- Dry pressure housing for the electronics of a vehicle that dives to 7,000 m: 70 MPa outside, 89 MPa in the proof test, air inside.
- Datum: one end face.
- Contents: a rack with a 199 mm disc at its far end. The tube is 800 long over its faces.
- Both ends take a cap with a plug 201.9 across and 35 deep that carries two rubber rings, and six M8 screws on a 226 mm circle.
- Two clamping saddles, bored for 250 and 20 wide, hold it at 100 and 700 mm. It must not creep endways through them.
- Lies in sea water, on aluminium supports.
- Two a year.

The wall is a strength question. With 250 outside and 200 bore, the hoop stress at the bore is 2 x 70 x 125²/(125² - 100²) = 389 MPa. With half of that along the axis, the equivalent is 0.866 x 389 = 337 MPa, and 428 in the proof test. 6061 would yield. 7075-T6 yields at about 500, so I use that, anodised against the sea.

It starts as thick tube. I leave 256 mm between the saddles and turn 110 mm at each end down to 250. The two shoulders then stand against the saddles' inner faces, and the bottle can't slide either way.

Each end is bored to 202 for the plug, with a short taper back to 200 beyond it. The M8 threads are 18 deep and lie midway in the 24 mm rim, with 8 mm of metal on either side.

The model, in FreeCAD:

```python
"""Bottle tube. 7,000 m (70 MPa) gives its bore 340 MPa, and the proof test (89 MPa) 430; 7075-T6 yields at 500."""

import math
import FreeCAD as App
import Part
from FreeCAD import Vector

HEAVY = 20
BOTTLE_D = 250
BOTTLE_LAND = 256
BOTTLE_BORE = 200
BOTTLE_L = 800
BOTTLE_SADDLES = (-300, 300)
CAP_PLUG = 35
CAP_HOLES = [(113 * math.cos(math.radians(a)), 113 * math.sin(math.radians(a))) for a in range(0, 360, 60)]
PITCH = {3: 0.5, 4: 0.7, 5: 0.8, 6: 1, 8: 1.25, 10: 1.5, 12: 1.75, 16: 2}
X, Z = Vector(1, 0, 0), Vector(0, 0, 1)


def drill(shape, face, spots, d, depth):
    """Holes that go down from a face."""
    holes = [Part.makeCylinder(d / 2, depth, Vector(u, v, -depth)).transformed(face.toMatrix()) for u, v in spots]
    return shape.cut(holes)


def tap(shape, face, spots, d, depth):
    """Blind threads, with the core hole two pitches deeper."""
    pitch = PITCH[d]
    shape = drill(shape, face, spots, d, depth)
    return drill(shape, face, spots, d - pitch, depth + 2 * pitch)


def chamfered(profile):
    """A half section (radius, z); a third number chamfers that corner."""
    points = []
    for before, here, after in zip(profile[-1:] + profile[:-1], profile, profile[1:] + profile[:1]):
        for other in (before, after) if len(here) > 2 else ():
            share = here[2] / math.dist(here[:2], other[:2])
            points.append((here[0] + (other[0] - here[0]) * share, here[1] + (other[1] - here[1]) * share))
        if len(here) == 2:
            points.append(here)
    return points


def spin(profile):
    points = [Vector(r, 0, z) for r, z in chamfered(profile)]
    return Part.Face(Part.makePolygon(points + points[:1])).revolve(Vector(0, 0, 0), Z, 360)


def groove(radius, floor, start, end):
    """Four points of a half section: a groove from start to end."""
    return [(radius, start), (floor, start), (floor, end), (radius, end)]


SEAL_R = BOTTLE_BORE / 2 + 1
SHOULDER_AT = BOTTLE_L / 2 - BOTTLE_SADDLES[1] + HEAVY / 2  # the land between the shoulders lies between the saddles
BOTTLE_TUBE = [(BOTTLE_BORE / 2, CAP_PLUG + 3), (SEAL_R, CAP_PLUG + 1), (SEAL_R, 0, 1), (BOTTLE_D / 2, 0, 1), *groove(BOTTLE_D / 2, BOTTLE_LAND / 2, SHOULDER_AT, BOTTLE_L - SHOULDER_AT),
               (BOTTLE_D / 2, BOTTLE_L, 1), (SEAL_R, BOTTLE_L, 1), (SEAL_R, BOTTLE_L - CAP_PLUG - 1), (BOTTLE_BORE / 2, BOTTLE_L - CAP_PLUG - 3)]

part = spin(BOTTLE_TUBE)
for end in (App.Placement(Vector(0, 0, 0), App.Rotation(X, 180)), App.Placement(Vector(0, 0, BOTTLE_L), App.Rotation())):
    part = tap(part, end, CAP_HOLES, 8, 18)

result = part
Part.show(result)
```
